Between the metal toe of a prosthetic foot and its rubber tread we need a block that gives the sole its shape. The toe ends in a rounded edge of 5.6 mm radius, 70 mm wide; take the centre of that radius as datum. From it a small tab reaches 15 mm forward, with its underside 2.4 mm above the datum and a 3.4 mm screw hole 10.6 mm ahead. Behind the edge the toe's belly curves up and back.

The floor lies 21.6 mm below the datum when the foot stands, and the tread, glued on, is 5 mm thick. Up to 1.2 kN comes up about 3 mm ahead of the datum, and the wearer then rolls off over the front. The pad gets swapped now and then. Five a year.

The push comes almost straight under the toe's edge, so I let that edge carry it. The pad has a bed shaped to the toe's tip and belly, with 11 mm of plastic beneath. The screw then only has to keep the pad on.

The sole is flat for 10 mm, up to the point of load. Ahead of that it rolls up on a 12.3 mm radius for push-off, and behind it rises at 15 degrees, which also gives the tread a smooth line to be glued along. Overall the pad is 34 mm long.

One M3 screw through the tab goes into a heat-set insert, in a 4 mm hole 7 deep, since threads cut in ABS wouldn't last through repeated swaps. I print it, standing on its end, so each layer holds the whole rocker profile and the load runs within the layers.

CAD program (CadQuery, mm):

```python
"""Toe pad, placed as on the foot: x forward, z up, the origin on the ankle's axis.

The brief's datum, the centre of the toe's edge, is at x = TIP_X, z = TIP_Z.
"""

import math
import cadquery as cq

TOE_Y = 35
EAR_R = 10
CROWN = (88, -2.4)  # where the two arcs of the metal toe's back meet
TIP_X, TIP_Z, TIP_R = 142.7, -42.7, 5.6
BELLY = ((104, -23.5), (63.5, -13.6))
SEAT_Z, SEAT_X = -12, 25
TAB_Z = -40.3
TAB_SCREW_X = 153.3
SOLE_Z = -59.3
SOLE_X = (136, 146)
NOSE_R = 12.3
RISE, RISE_R, RISE_L, TOE_CAP_L = 15, 20, 7, 8
PAD_LEDGE_Z, PAD_LEDGE_W = -47, 3


def polar(r, angle, centre=(0, 0)):
    return (centre[0] + r * math.cos(math.radians(angle)), centre[1] + r * math.sin(math.radians(angle)))


def toe_outline():
    tip = (TIP_X, TIP_Z)
    return (
        cq.Workplane("XZ")
        .moveTo(0, -EAR_R)
        .threePointArc((-EAR_R, 0), (0, EAR_R))
        .tangentArcPoint(CROWN, relative=False)
        .tangentArcPoint(polar(TIP_R, 45, tip), relative=False)
        .threePointArc(polar(TIP_R, -45, tip), polar(TIP_R, -131, tip))
        .threePointArc(*BELLY)
        .lineTo(BELLY[1][0], SEAT_Z)
        .lineTo(SEAT_X, SEAT_Z)
        .close()
    )


def toe_sole():
    """The line along which the toe's tread is glued, from its rear end to the front."""
    start = polar(RISE_R, 270 - RISE, (SOLE_X[0], SOLE_Z + RISE_R))
    return (
        cq.Workplane("XZ")
        .moveTo(*polar(RISE_L, 180 - RISE, start))
        .lineTo(*start)
        .tangentArcPoint((SOLE_X[0], SOLE_Z), relative=False)
        .lineTo(SOLE_X[1], SOLE_Z)
        .tangentArcPoint((SOLE_X[1] + NOSE_R, SOLE_Z + NOSE_R), relative=False)
        .line(0, TOE_CAP_L)
    )


rear_x = polar(RISE_R, 270 - RISE, (SOLE_X[0], 0))[0] + polar(RISE_L, 180 - RISE)[0]
pad = (
    toe_sole()
    .lineTo(rear_x, SOLE_Z + NOSE_R + TOE_CAP_L)
    .close()
    .extrude(TOE_Y, both=True)
)
pad = pad.cut(
    cq.Workplane("XZ")
    .moveTo(TIP_X, TAB_Z)
    .rect(60, 10, centered=(True, False))
    .extrude(TOE_Y, both=True)
)
pad = pad.cut(toe_outline().extrude(TOE_Y, both=True))  # the bed of the toe's tip
pad = pad.cut(
    cq.Workplane("XZ")
    .moveTo(TIP_X, TIP_Z - TIP_R / 2 - 1)
    .rect(TIP_R + 0.6, 10, centered=False)
    .extrude(TOE_Y, both=True)
)
pad = pad.cut(
    cq.Workplane("XY", origin=(TIP_X - 30, 0, PAD_LEDGE_Z))
    .pushPoints([(0, sign * TOE_Y) for sign in (-1, 1)])
    .box(30, 2 * PAD_LEDGE_W, 10, centered=(False, True, False))
)
pad = pad.cut(
    cq.Workplane("XY", origin=(TAB_SCREW_X, 0, TAB_Z)).circle(2).extrude(-7)  # heat-set insert M3
)

result = pad
```
